Low obstacles in front of our delivery robot are seen by small radars behind the bumper skin. I need the mount that holds one radar on the bumper beam.

The beam is a 40 mm square steel tube with 3 mm outer corner radii, lying level across the robot. The radar must look forward and 20 degrees outward, with its centre 33 mm above the beam's top face. Its body is 48 mm wide, 50 mm high and 24 mm deep. A flange at its back, 70 x 20 x 3 mm, has two 4.5 mm holes, 29 mm either side of centre. Two plugs leave from its top, so keep that side free.

The radar weighs 110 g, but its aim must survive years of kerbs, and it must come off from the front. Spray and salt reach it. 80 a year.

Aim matters more than strength here, so I want one stiff flat face with no bend in it. A plate of 4 mm S235, laser-cut to 70 x 58 mm, stands upright on the beam and is welded there at 20 degrees.

Turned like that, 70 mm of plate covers 70 x sin 20 + 4 x cos 20 = 28 mm across the beam. The tube's flat top is 34 mm wide, so the whole foot lies on it.

The plate ends level with the radar's top, 25 mm above its centre, and leaves the plugs free. Below, the radar's body stays 8 mm above the beam, which gives the weld room. The two holes are tapped M4 in the plate itself: 4 mm is nearly six turns, enough for 110 g, and nobody has to hold a nut behind it. The upper corners are rounded to 5 mm. It is coated with the frame.

The model, in CadQuery:

```python
"""Radar plate. Stands on the bumper beam; the radar lies on its face at z = 0. The origin is at the radar's centre and y points up, so the beam's top face is at y = -33."""

import cadquery as cq

RADAR = (48, 50, 24)
RADAR_PLATE = (70, 58, 4)
RADAR_SCREWS = [(-29, 0), (29, 0)]


def tab(width, length, thickness, radius):
    """The plate, from its foot up, with its upper corners rounded."""
    return (
        cq.Workplane("XY")
        .box(width, length, thickness, centered=(True, False, False))
        .edges("|Z and >Y")
        .fillet(radius)
    )


width, high, t = RADAR_PLATE
plate = tab(width, high, t, 5).translate((0, RADAR[1] / 2 - high, -t))
holes = cq.Workplane("XY").pushPoints(RADAR_SCREWS).circle(4 / 2).extrude(-t)

result = plate.cut(holes)
```
